A robot's supply lines plug in at a cast box on the rear of its base, and this lid closes the box and carries the plugs' sockets. The box's rim measures 200 by 110 mm with 10 mm corners, is 5 mm wide, bears a 1 mm gasket of solid FKM rubber and has four M5 threads on a 186 by 96 mm rectangle. Three sockets have to fit: M72 with an 86 mm flange and a nut 78 mm across flats, M25 with 34 and 31 mm, and M14 with 19 and 20 mm; the shortest threads clamp a panel of up to 4 mm. The place is hosed down with alkaline detergent, and 300 lids are needed a year.

The lid has to press a gasket evenly, hold three sockets and survive detergent, so I take stainless 304 and leave it bare. A flat laser-cut plate does everything; there is nothing to fold. At 3.04 mm it stays within the 4 mm that the short sockets can clamp. But four screws alone would not press the gasket midway along the long sides, where they are 186 mm apart. Solid rubber wants about 1 N/mm², which is 5 N on each millimetre of the 5 mm rim. Half the lid's width has a second moment of 55 × 3.04³ / 12 = 129 mm⁴, and would bow by 5 × 5 × 186⁴ / (384 × 200,000 × 129) = 3 mm, three times the gasket's thickness. So the lid takes six more M5 screws in line with the four: two on each long side, 31 mm to either side of its middle, and one in the middle of each short side. At 62 mm apart the bow falls to 3 / 3⁴ = 0.04 mm. I ask the box's designer for six more M5 threads to match, in posts 14 mm square, which clear the large nut's corners by 2 mm, and the gasket's designer for the same ten holes, with rubber all over the posts. Core and gasket are shared with a second box, whose circuit board leaves no room for the posts, so this box needs a core and a gasket of its own. The spray test has still to prove the seal.

The outline follows the rim, with ten 5.5 mm holes for the M5 screws. The large socket sits in the middle, where its 86 mm flange leaves 12 mm to each long edge. The other two lie 65 mm to either side on the centre line. That leaves 5 mm between the M72 and M25 flanges, and 2 mm between their nuts even when two corners point at each other. The socket holes are 0.4 mm over the threads: 72.4, 25.4 and 14.4 mm.

The part in FreeCAD (millimetres):

```python
"""Connector lid."""

import FreeCAD as App
import Part
from FreeCAD import Vector

CLEARANCE = {3: 3.4, 4: 4.5, 5: 5.5, 6: 6.6, 8: 9, 10: 11, 12: 13.5, 16: 17.5}

BOX_LENGTH = 200
BOX_WIDTH = 110
BOX_CORNER = 10
LID = 3.04
BOX_POST = 14

# holes: (x, y, d)
lid_screws = [(sx * (BOX_LENGTH - BOX_POST) / 2, sy * (BOX_WIDTH - BOX_POST) / 2) for sx in (-1, 1) for sy in (-1, 1)]
MOTOR_SOCKET, DATA_SOCKET, AIR_INLET = (0, 0, 72), (65, 0, 25), (-65, 0, 14)
lid_holes = [(x, y, CLEARANCE[5]) for x, y in lid_screws]
# Six more screws between the corners, no more than 62 apart, press the gasket all round
edge_holes = [(sx * (BOX_LENGTH - BOX_POST) / 6, sy * (BOX_WIDTH - BOX_POST) / 2, CLEARANCE[5]) for sx in (-1, 1) for sy in (-1, 1)] + [(sx * (BOX_LENGTH - BOX_POST) / 2, 0, CLEARANCE[5]) for sx in (-1, 1)]
socket_holes = [(x, y, d + 0.4) for x, y, d in (MOTOR_SOCKET, DATA_SOCKET, AIR_INLET)]

lid = Part.makeBox(BOX_LENGTH, BOX_WIDTH, LID, Vector(-BOX_LENGTH / 2, -BOX_WIDTH / 2, 0))
lid = lid.makeFillet(BOX_CORNER, [e for e in lid.Edges if abs(e.Length - LID) < 1e-6])
lid = lid.cut([Part.makeCylinder(d / 2, LID + 2, Vector(x, y, -1)) for x, y, d in lid_holes + edge_holes + socket_holes])

result = lid
Part.show(result)
```
